Each of a delta robot's three shoulders swings one of these from 92° below level to 40° above. Measure from the shoulder axis and the arm's middle plane. The drive's output flange is 63 mm across, its face 14 mm to one side of that plane, with six M8 threads on a 50 mm circle and a 6.05 mm dowel hole on the same circle, 30° below the arm's line. The drive's housing begins 23 mm from the plane. At 380 mm, two M8 ball studs point outward along a parallel axis, on seats 31 mm either side; their threads are 14 mm long, and the balls' centres lie 47.5 mm either side. At 1 g the balls pull about 300 N together, but one alone can pull 460 N while the other pushes. An 8 mm setting pin passes 70 mm out, 5° above the arm's line. One arm carries a cable. Low weight and twist matter; cells are sprayed. 600 a year.

At 600 a year, a sand casting in A356 gives a tapered I-beam without cutting it from a block; only the seats and holes are milled. The two halves draft 2° from the middle plane.

Bending is mild: 300 N × 318 mm at the root gives about 14 MPa in the web alone, which is 20 × 45 mm there. Twist decides the web. The unequal balls twist it with about 30 N m, and since a web's own stiffness in twist goes nearly with the cube of its thickness, 8 mm would give about a thirteenth of what these 20 mm do.

The arm is 40 mm wide, which leaves 3 mm to the drive's housing. A 63 H7 bore, 6 mm deep, centres the hub on the flange. The screws sit in a 66 mm recess on a 10 mm floor. The dowel is pressed 6 mm into the arm, so it only slides into the drive and no pressing force reaches its bearings. Two bosses with M6 threads take cable clips.

CAD program (FreeCAD, mm):

```python
"""Upper arm."""

import math
import FreeCAD as App
import Part
from FreeCAD import Vector

UPPER_ARM = 380
PITCH = {3: 0.5, 4: 0.7, 5: 0.8, 6: 1, 8: 1.25, 10: 1.5, 12: 1.75}
CLEAR = {3: 3.4, 4: 4.5, 5: 5.5, 6: 6.6, 8: 9, 10: 11, 12: 13.5}
LEAD_IN, EDGE_BREAK = 0.5, 0.4
CALIBRATION_R = 70
CALIBRATION_D = 8
CALIBRATION_OFFSET = 5
HUB_D, ARM_HALF, ARM_DRAFT, FIELD_DRAFT, ARM_BLEND = 76, 20, 2, 6, 3
ARM_WEB = 20  # it carries the twist of the forearm, and its pull to the side
HUB_RECESS, HUB_FLOOR, HUB_DIMPLE, HUB_PCD = 66, 4, 34, 50
ARM_BACK = [(20, 27, 0), (330, 53, 100), (386, 9, 0)]  # corners of the side view, each with its radius
ARM_BELLY = [(373, -8, 0), (322, 17, 50), (200, -8, 400), (62, -15, 60), (17, -33, 0)]
ARM_BOSSES, ARM_BOSS_D = [(54, 7), (212, 21)], 15
ARM_FIELDS = [[(40, -13, 9), (66, -7, 50), (228, 3, 6), (228, 19, 6), (247, 29, 4.5), (247, 40, 4.5), (40, 20, 9)],  # sunk into both sides, with a rib between them
              [(222, 3, 4.5), (323, 24, 45), (356, 8, 5), (356, 25, 5), (330, 41, 40), (294, 44, 15)]]
ARM_PAD = (176, 190, 1.5)  # a low pad across the belly: its two ends, and how far it stands out
ELBOW_D, STUD_SEAT = 24, 31
HUB_DOWEL_HOLE, DIMPLE_DEPTH = (5.98, 6), 4  # the dowel is pressed into the arm, down to the hole's floor
STUD_THREAD = 14
OUTPUT_Y = 14
OUTPUT_D = 63


def polar(r, angle):
    return (r * math.cos(math.radians(angle)), r * math.sin(math.radians(angle)))


def ring_of(diameter, count, start=0):
    return [polar(diameter / 2, start + 360 * k / count) for k in range(count)]


def direction(a, b):
    """Unit vector in the XZ plane from corner a to corner b."""
    return Vector(b[0] - a[0], 0, b[1] - a[1]).normalize()


def inward(along):
    """The normal that points into an outline whose corners run from x to z."""
    return Vector(-along.z, 0, along.x)


def corner_points(corners, inset=0):
    """For each corner of the inset outline, its point or the three points of its arc."""
    points = []
    for k, c in enumerate(corners):
        a = direction(corners[k - 1], c)
        b = direction(c, corners[(k + 1) % len(corners)])
        na, nb = inward(a), inward(b)
        tip = Vector(c[0], 0, c[1]) + (na + nb) * (inset / (1 + na.dot(nb)))
        if len(c) > 2 and c[2]:
            convex = a.x * b.z - a.z * b.x > 0
            r = c[2] - inset if convex else c[2] + inset
            half_turn = a.getAngle(b) / 2
            t = r * math.tan(half_turn)
            middle = tip + (b - a).normalize() * (r / math.cos(half_turn) - r)
            points.append([tip - a * t, middle, tip + b * t])
        else:
            points.append([tip])
    return points


def closed_wire(points):
    """Lines and arcs through the points of each corner."""
    edges = []
    for k, p in enumerate(points):
        if len(p) == 3:
            edges.append(Part.Arc(*p).toShape())
        following = points[(k + 1) % len(points)][0]
        if p[-1].distanceToPoint(following) > 1e-6:
            edges.append(Part.LineSegment(p[-1], following).toShape())
    return Part.Wire(edges)


def outline(corners, inset=0):
    """A closed outline through (x, z) or (x, z, corner radius)."""
    return closed_wire(corner_points(corners, inset))


def tapered(profile, start, end, taper):
    """A solid from y = start to y = end that narrows by the taper angle."""
    inset = abs(end - start) * math.tan(math.radians(taper))
    return Part.makeLoft([profile(0).translated(Vector(0, start, 0)),
                          profile(inset).translated(Vector(0, end, 0))], True, True)


def hole(d, depth, x, y, z, way):
    """A hole from a face across y that looks toward way."""
    return Part.makeCylinder(d / 2, depth, Vector(x, y, z), Vector(0, -way, 0))


def tap_drill(size, depth):
    """Diameter and depth of the hole under a blind thread."""
    return round(size - PITCH[size], 1), depth + 3 * PITCH[size]


def tapped(size, depth, x, y, z, way):
    return [hole(size, depth, x, y, z, way), hole(*tap_drill(size, depth), x, y, z, way)]


def lead_in(d, x, y, z, way, size=LEAD_IN):
    return Part.makeCone(d / 2 + size, d / 2, size, Vector(x, y, z), Vector(0, -way, 0))


def is_sharp(shape, edge):
    """Whether the two faces at an edge meet at an angle."""
    p = edge.valueAt((edge.FirstParameter + edge.LastParameter) / 2)
    faces = [f for f in shape.Faces if any(e.isSame(edge) for e in f.Edges)]
    if len(faces) != 2:
        return False
    n1, n2 = [f.normalAt(*f.Surface.parameter(p)) for f in faces]
    return n1.getAngle(n2) > 0.05


HUB_SCREWS = ring_of(HUB_PCD, 6)  # six, so the reducer is ordered with its flange tapped to this pattern and not to ISO 9409
HUB_DOWEL = polar(HUB_PCD / 2, 30)
ARM_CALIBRATION = polar(CALIBRATION_R, CALIBRATION_OFFSET)
BELLY_START, BELLY_END = (Vector(x, 0, z) for x, z, _ in (ARM_BELLY[3], ARM_BELLY[2]))


def on_circle(point, along, radius):
    """Where a line leaves a circle around the hub's axis."""
    foot = point - along * point.dot(along)
    return foot + along * math.sqrt(radius ** 2 - foot.dot(foot))


def arm_side(inset=0):
    """The arm's side view."""
    corners = ARM_BELLY[::-1] + ARM_BACK[::-1]
    points = corner_points(corners, inset)
    hub_r, blend_r = HUB_D / 2 - inset, 12 + inset
    belly = on_circle(points[0][0], direction(corners[0], corners[1]), hub_r)
    # the blend between the hub and the arm's back
    back = direction(corners[-1], corners[-2])
    down = inward(back * -1)
    center = on_circle(points[-1][0] - down * blend_r, back, hub_r + blend_r)
    on_back = center + down * blend_r
    on_hub = center * (hub_r / (hub_r + blend_r))
    middle = center + (on_back + on_hub - center * 2).normalize() * blend_r
    return closed_wire(points[1:-1] + [[on_back, middle, on_hub], [on_hub, Vector(-hub_r, 0, 0), belly]])


def arm_pad(inset=0):
    """The pad's side view; its ends are ramps that start inside the flange."""
    start, end, high = ARM_PAD
    z0, z1 = (BELLY_START.z + (x - BELLY_START.x) * (BELLY_END - BELLY_START).z / (BELLY_END - BELLY_START).x for x in (start, end))
    return outline([(start - 8, z0 + 3), (start, z0 - high, 5), (end, z1 - high + 0.5, 5), (end + 8, z1 + 4.5)], inset)


def arm_casting():
    """The arm before its hub and holes are cut: two drafted halves that meet at y = 0."""
    half = tapered(arm_side, 0, -ARM_HALF, ARM_DRAFT)
    half = half.fuse(tapered(arm_pad, 0, -ARM_HALF, ARM_DRAFT)).removeSplitter()
    for field in ARM_FIELDS:
        half = half.cut(tapered(lambda inset: outline(field, inset), -ARM_HALF, -ARM_WEB / 2, FIELD_DRAFT))
    half = half.Solids[0]
    half = half.makeFillet(ARM_BLEND, [e for e in half.Edges
                                       if abs(e.CenterOfMass.y + ARM_WEB / 2) < 0.01 and is_sharp(half, e)])
    for x, z in ARM_BOSSES:
        half = half.fuse(Part.makeCone(ARM_BOSS_D / 2 + 0.6, ARM_BOSS_D / 2, ARM_HALF - 4, Vector(x, 0, z), Vector(0, -1, 0)))
    half = half.fuse(Part.makeCone(ELBOW_D / 2 + 1, ELBOW_D / 2, STUD_SEAT, Vector(UPPER_ARM, 0, 0), Vector(0, -1, 0)))
    half = half.removeSplitter()
    return half.fuse(half.mirror(Vector(0, 0, 0), Vector(0, 1, 0))).removeSplitter()


arm = arm_casting().Solids[0]
arm = arm.makeChamfer(EDGE_BREAK, [e for e in arm.Edges if abs(abs(e.CenterOfMass.y) - STUD_SEAT) < 0.01])

cuts = [
    hole(HUB_RECESS, ARM_HALF + HUB_FLOOR, 0, -ARM_HALF, 0, -1),
    lead_in(HUB_RECESS, 0, -ARM_HALF, 0, -1, EDGE_BREAK),
    hole(HUB_DIMPLE, ARM_HALF + HUB_FLOOR + DIMPLE_DEPTH, 0, -ARM_HALF, 0, -1),
    lead_in(HUB_DIMPLE, 0, HUB_FLOOR, 0, -1, EDGE_BREAK),
]
cuts += [hole(CLEAR[8], 2 * ARM_HALF, x, -ARM_HALF, z, -1) for x, z in HUB_SCREWS]
cuts += [hole(6, 2 * ARM_HALF, x, -ARM_HALF, z, -1) for x, z in ARM_BOSSES]  # M6, for cable clips
cuts += [
    hole(CALIBRATION_D, 2 * ARM_HALF, ARM_CALIBRATION[0], -ARM_HALF, ARM_CALIBRATION[1], -1),
    hole(OUTPUT_D, ARM_HALF - OUTPUT_Y, 0, ARM_HALF, 0, 1),  # H7, on the reducer's output flange
    lead_in(OUTPUT_D, 0, ARM_HALF, 0, 1),
    hole(*HUB_DOWEL_HOLE, HUB_DOWEL[0], OUTPUT_Y, -HUB_DOWEL[1], 1),
    lead_in(HUB_DOWEL_HOLE[0], HUB_DOWEL[0], OUTPUT_Y, -HUB_DOWEL[1], 1, EDGE_BREAK),
]
for way in (-1, 1):
    cuts += tapped(8, STUD_THREAD + 3, UPPER_ARM, way * STUD_SEAT, 0, way)
for tool in cuts:
    arm = arm.cut(tool)

result = arm.removeSplitter()
Part.show(result)
```
